Outer body of a countertop water station, with mains parts inside; 60,000 a year. Positions are x/y/z in mm from the centre plane and table top, y rearwards.
- Base: closes it at z 9, 224 wide, y −3 to 306; screws rise at 63/12/173.7 and ±35/285/48.7.
- Cup bay: x below 14, y below 68.
- Jug, 2.2 kg full: skirt opening 87.7 × 110.7, stands at 63/57.5/183.
- Tank, 6.5 kg full: 207.6 × 83.6, at 0/260.8/58.
- Sockets for their 18 mm spigots: tops at 63/32/193.7 and ±73/277/68.7, screws 20.5 either side.
- Filter well: 79.4 across, top at −60/168.5/395.
- Chassis: y 126 to 128.5, screwed at −90/126 and −25/126.
- Head: screws at x −92 and −6, y 83 at z 395 and y 54 at z 267.5, the lower pair biting in the spout bezel, which bears from below at z 264; hose passes at z 306 to 386.
- Tray: hook 58 wide, enters at z 9 to 11 or hangs at z 102.
- Jug sensors: behind its bay, z 222 and 372.
- Cord guard: 11 across, 0/306/15.
- Loose cover: rests at z 402.5.

One ABS V0 injection moulding makes the body's walls and decks, so there are no seams for water to enter between jug, tank and cup. V0 is chosen because mains parts lie inside.

- Walls are 2.8 mm and lean 0.5°, so the body leaves a tool that opens upward. One slide forms the cup wall's slots, hose window and the undersides of its lugs; a second forms the sensor's recess in the jug's bay.
- The two bosses for the head's upper screws hang from the top deck and take their screws from above. They narrow by 0.5° towards the tip, from 6.35 mm under the deck to 6.2; with the taper the other way, from 6.25 to 6.4, they would catch on the core.
- Jug and tank stand over plinths 13.5 mm high. Their 4 mm chamfers centre a vessel before its spigot reaches the socket's seal.
- Screw seats sunk in the plinths draw the sockets up against the deck, which clamps their seals.
- Sloping ribs under the decks lead well, chassis and sockets home while the housing is lowered over them.
- Two lugs 3.5 mm thick stand out from the cup wall for the head's lower screws.
- A round recess 1.2 mm deep thins the wall before the lower jug sensor.
- The rim has a notch 30 mm wide for a fingertip under the cover.

The model, in CadQuery:

```python
"""Housing."""

from math import radians, tan
import cadquery as cq

HEIGHT, HALF, FRONT, BACK = 405, 112, -3, 306
DRAFT = 0.5  # the upright walls lean so far
WALL, THIN, PLAY = 2.8, 2.5, 0.3
BOTTOM = 9
LEDGE_Z = 58
PEDESTAL_Z = 183
RIM_Z, DECK_Z = HEIGHT - THIN, 395
SPLIT_X, CUP_Y, BAY_Y, SEAM_Y = 14, 68, 115.5, 215
PEDESTAL_R = 32
BAY_R = 30
BACK_R = 30
LEDGE_R = 4
EDGE_R = 2
CUP_X, JUG_X = (SPLIT_X - HALF) / 2, (SPLIT_X + HALF) / 2
TONGUE_SCREW_Y = 83
LUG_Z = 264
LUG_Y = 54
LUG_X = 43
LUG_W = 24
LUG_T = 3.5
WINDOW_W, WINDOW_Z = 70, (306, 386)  # for hose and leads, and for the pliers at the heater's clip
SLOT_W, SLOT_H, SLOT_Z, DOT_Z = 62, 6, 102, 165
SENSOR_D, SENSOR_SINK, SENSOR_Z = 22, 1.2, 222
NOTCH_W, NOTCH_H, NOTCH_Y = 30, 4, 168  # for a fingertip under the cover
CASE_BOSS = 20
CASE_POSTS = [(JUG_X, 12, PEDESTAL_Z - THIN), (-35, 285, LEDGE_Z), (35, 285, LEDGE_Z)]  # the front screw also clamps a 2.5 bracket under the jug's socket
SPRUE, SPRUE_D = (30, 150), 5.5
TRAY_H = 11.5
JUG_W = 96
JUG_L = 119
JUG_H = 221
JUG_R = 33
JUG_Y = 57.5
TANK_W = 218
TANK_L = 94
TANK_H = 344
TANK_Y = 260.8
SKIRT, PLINTH = 14.5, 13.5
LEAD_IN = 4
PLINTH_R = 12
SPIGOT_D = 18
DOCK_EAR = 20.5
DOCK_SINK = 2
DOCK_R = 15
DOCK_Z = PLINTH - WALL - SKIRT
DOCK_X, DOCK_Y = 73, 277
JUG_VALVE, FEED_VALVE, RETURN_VALVE = (JUG_X, 32), (DOCK_X, DOCK_Y), (-DOCK_X, DOCK_Y)
FILTER = (-60, 168.5, 55)
BODY_Z = 56.5
WELL_R = 35
WELL_WALL = 2.2
CHASSIS_Y = 126
FLANGE_SCREWS_X = (-90, -25)
GUIDE_X = (5, 85)
CORD_X = 0
CORD_Z = 15
GUARD_D = 11
SMALL = (2.9, 9.5, 5.5, 2.4, 2.3, 6.2)
LARGE = (3.5, 13, 6.6, 2.9, 2.8, 7.4)
DOWN = (0, 0, -1)
FORWARD = (0, -1, 0)
REARWARD = (0, 1, 0)
RIGHT = (1, 0, 0)


def lean(height, draft=DRAFT):
    return abs(height) * tan(radians(draft))


def pos(x, y, z=0):
    return cq.Location((x, y, z))


def place(at, z):
    return cq.Location(cq.Plane(at, RIGHT, z))


def rect(x0, x1, y0, y1, r=0, rear=None):
    """A plan: corners (x, y, radius), anticlockwise."""
    rear = r if rear is None else rear
    return [(x0, y0, r), (x1, y0, r), (x1, y1, rear), (x0, y1, rear)]


def centred(w, l, r=0, rear=None, x=0, y=0):
    return rect(x - w / 2, x + w / 2, y - l / 2, y + l / 2, r, rear)


def inset(plan, by, height=0):
    """A plan moved inward by a wall's thickness, and by the draft over a height."""
    corners, far = [], by + lean(height)
    for before, (x, y, r), after in zip(plan[-1:] + plan, plan, plan[1:] + plan[:1]):
        u = cq.Vector(x - before[0], y - before[1], 0).normalized()
        v = cq.Vector(after[0] - x, after[1] - y, 0).normalized()
        corners.append((x - far * (u.y + v.y), y + far * (u.x + v.x), r and max(r - by * u.cross(v).z, 0.5)))
    return corners


def loft(plan0, z0, plan1, z1):
    wires = [cq.Wire.makePolygon([cq.Vector(x, y, z) for x, y, _ in p], close=True) for p, z in ((plan0, z0), (plan1, z1))]
    return cq.Solid.makeLoft(wires, True)


def pad(plan, z0, z1, draft=DRAFT, at=cq.Location(), blend=0, bevel=0):
    """Feature: a plan extruded from z0 to z1, narrowing by the draft; blend rounds the edge at z1, bevel chamfers it."""
    far = inset(plan, lean(z1 - z0, draft))
    body = loft(plan, z0, far, z1)
    for radius in sorted({r for *_, r in plan if r}):
        middles = [cq.Vector(a[0] + b[0], a[1] + b[1], z0 + z1) * 0.5 for a, b in zip(plan, far) if a[2] == radius]
        body = body.fillet(radius, [min(body.Edges(), key=lambda e: (e.Center() - m).Length) for m in middles])
    if blend or bevel:
        rim = cq.Workplane(obj=body).faces(">Z" if z1 > z0 else "<Z").edges().vals()
        body = body.fillet(blend, rim) if blend else body.chamfer(bevel, None, rim)
    return cq.Workplane(obj=body.moved(at))


def turned(profile, places=(cq.Location(),)):
    """Feature: a profile (r, z) revolved about the z axis of each place."""
    solid = cq.Workplane("XZ").polyline(profile).close().revolve(360, (0, 0, 0), (0, 1, 0)).val()
    return cq.Workplane().newObject([solid.moved(p) for p in places])


def pin(d, z0, z1, places=(cq.Location(),), draft=0):
    """Feature: a round pin or hole, d across at z0."""
    return turned([(0, z0), (d / 2, z0), (d / 2 - lean(z1 - z0, draft), z1), (0, z1)], places)


def bosses(body, seats, under, height, screw=SMALL, at_root=False):
    """Feature: a boss with its pilot hole below each screw seat; under is what the screw clamps. The screw enters at the boss's tip, or at its root."""
    tip, root = (-under - height, -under) if at_root else (-under, -under - height)
    return body.union(pin(screw[5], tip, root, seats, -DRAFT)).cut(
        pin(screw[4], -under, -max(screw[1] + 0.8, under + height - 1), seats, DRAFT)
    )


def guides(at, r, angles):
    """Feature: ribs under a deck, whose sloping edges centre what stands below as the housing is lowered."""
    root, tip = rect(r, r + LEAD_IN + 1.2, -1, 1), rect(r + LEAD_IN, r + LEAD_IN + 1, -0.8, 0.8)
    rib = loft(root, 0, tip, -2 * LEAD_IN)
    return cq.Workplane().newObject([rib.moved(at * cq.Location((0, 0, 0), (0, 0, 1), angle)) for angle in angles])


FOOTPRINT = [(-HALF, CUP_Y, EDGE_R), (SPLIT_X, CUP_Y, 0), (SPLIT_X, FRONT, PEDESTAL_R), (HALF, FRONT, PEDESTAL_R), (HALF, BACK, BACK_R), (-HALF, BACK, BACK_R)]
TOWER = [(-HALF, CUP_Y, EDGE_R), (SPLIT_X, CUP_Y, 0), (SPLIT_X, BAY_Y, BAY_R), (HALF, BAY_Y, EDGE_R), (HALF, SEAM_Y, 1), (-HALF, SEAM_Y, 1)]
JUG = centred(JUG_W, JUG_L, JUG_R)
WELL_Z = BODY_Z - 4.5
WELL_TOP = DECK_Z - FILTER[2]
MOUTH_R = WELL_R + lean(WELL_TOP - WELL_Z)
JUG_AT = pos(JUG_X, JUG_Y, PEDESTAL_Z)
TANK_AT = pos(0, TANK_Y, LEDGE_Z)
VALVES = [pos(*JUG_VALVE, PEDESTAL_Z + SKIRT), pos(*FEED_VALVE, LEDGE_Z + SKIRT), pos(*RETURN_VALVE, LEDGE_Z + SKIRT)]
DOCKS = [v * pos(0, 0, DOCK_Z) for v in VALVES]
GUARD_AT = place((CORD_X, BACK, CORD_Z), REARWARD)
DOCK_EARS = [pos(x, 0, WALL - DOCK_SINK) for x in (-DOCK_EAR, DOCK_EAR)]
CASE_SEATS = [place((x, y, z + PLINTH - WALL - CASE_BOSS - THIN), DOWN) for x, y, z in CASE_POSTS]
TIE_SEATS = [pos(x, CHASSIS_Y, DECK_Z) for x in FLANGE_SCREWS_X]  # through the chassis they hang the base on the deck
DOCK_SEATS = [dock * ear for dock in DOCKS for ear in DOCK_EARS]
TONGUE_SEATS = [pos(CUP_X + x, TONGUE_SCREW_Y, DECK_Z + THIN) for x in (-LUG_X, LUG_X)]
POST_SEATS = [pos(CUP_X + x, LUG_Y, LUG_Z + LUG_T + THIN) for x in (-LUG_X, LUG_X)]


def case_form(skin):
    """The housing's outside, or the surface that lies skin under it."""
    form = (
        pad(inset(FOOTPRINT, skin), BOTTOM, PEDESTAL_Z - skin)
        .cut(pad(rect(-2 * HALF, 2 * HALF, CHASSIS_Y + 20, 2 * BACK), 0, HEIGHT, 0))
        .union(pad(inset(rect(-HALF, HALF, CHASSIS_Y, BACK, 0, BACK_R), skin), BOTTOM, LEDGE_Z - skin, blend=LEDGE_R - skin))
        .union(pad(inset(TOWER, skin), BOTTOM, DECK_Z - skin if skin else RIM_Z))
    )
    for plan, height, at in ((JUG, JUG_H, JUG_AT), (centred(TANK_W, TANK_L, PLINTH_R, BACK_R), TANK_H, TANK_AT)):
        form = form.union(pad(inset(plan, THIN + PLAY + skin, height), -skin, PLINTH - skin, draft=2, at=at, bevel=LEAD_IN - 0.6 * skin))
    return form


top, wall_y, hole = inset(TOWER, WALL, RIM_Z - BOTTOM), CUP_Y + 2 * WALL + 2, SPIGOT_D / 2 + PLAY
housing = (
    case_form(0)
    .cut(case_form(WALL))
    .cut(pad([(x, 0, 0) for x, *_ in top[:2]] + top[2:], RIM_Z, DECK_Z, 1))
    .cut(pin(2 * (MOUTH_R + WELL_WALL + PLAY), DECK_Z, DECK_Z - WALL, [pos(*FILTER[:2])]))
    .union(guides(pos(*FILTER[:2], DECK_Z - WALL), MOUTH_R + WELL_WALL + PLAY + 0.1, range(45, 360, 90)))
)
for x in GUIDE_X:
    housing = housing.union(guides(pos(x, CHASSIS_Y + THIN / 2, DECK_Z - WALL), THIN / 2 + PLAY, (90, 270)))
for dock in DOCKS:
    housing = housing.union(guides(dock, DOCK_R + 0.1, range(45, 360, 90)))
housing = (
    housing.cut(pad(centred(16, NOTCH_W, x=-HALF, y=NOTCH_Y), RIM_Z, RIM_Z - NOTCH_H, 10))
    .union(pin(SPRUE_D, RIM_Z, DECK_Z, [pos(*SPRUE)], -1))  # the sprue's stump props the cover
)
housing = bosses(housing, TONGUE_SEATS, THIN, 8.5 + WALL, at_root=True)  # they hang from the deck, and narrow downwards to leave the core
housing = (
    housing.union(pin(9, 0, -WALL, DOCK_SEATS, 1))  # sunk screws draw the docks up under the deck
    .cut(pin(SMALL[2] + 0.7, DOCK_SINK, 0, DOCK_SEATS, 1))
    .cut(pin(SMALL[0] + 0.4, 0, -WALL, DOCK_SEATS))
)
housing = bosses(housing, CASE_SEATS[:1], 2 * THIN, CASE_BOSS, LARGE)
housing = bosses(housing, CASE_SEATS[1:], THIN, CASE_BOSS, LARGE)
housing = housing.cut(turned([(0, 0), (hole, 0), (hole, WALL - LEAD_IN / 2), (hole + LEAD_IN / 2, WALL), (0, WALL)], DOCKS))
for seat in POST_SEATS:
    housing = housing.union(pad(rect(-LUG_W / 2, LUG_W / 2, -8, CUP_Y - LUG_Y + lean(LUG_Z) + 1, 7, 0), -THIN - LUG_T, -THIN, at=seat))
front = place((CUP_X, 0, 0), FORWARD)
housing = (
    housing.cut(pin(LARGE[0] + 0.4, -THIN, -THIN - LUG_T, POST_SEATS))
    .cut(pin(LARGE[0] + 0.6, 0, -WALL, TIE_SEATS))
    .cut(pad(centred(SLOT_W, SLOT_H, 1.5, y=SLOT_Z + SLOT_H / 2), 1 - CUP_Y, -wall_y, at=front))
    .cut(pad(centred(SLOT_W, 2 * (TRAY_H - BOTTOM), 1, y=BOTTOM), 1 - CUP_Y, -wall_y, at=front))
    .cut(pad(rect(-WINDOW_W / 2, WINDOW_W / 2, *WINDOW_Z, 5), 1 - CUP_Y, -wall_y, at=front))
    .cut(pin(2, -CUP_Y, -wall_y, [front * pos(0, DOT_Z)]))
    .cut(pin(SENSOR_D, 1, -SENSOR_SINK, [place((JUG_X, BAY_Y + lean(SENSOR_Z - BOTTOM), SENSOR_Z), FORWARD)], 5))
    .cut(pad(centred(GUARD_D + PLAY, 2 * GUARD_D + PLAY, GUARD_D / 2, y=GUARD_D / 2), 1, -WALL - 2, 0, GUARD_AT))
)

result = housing
```
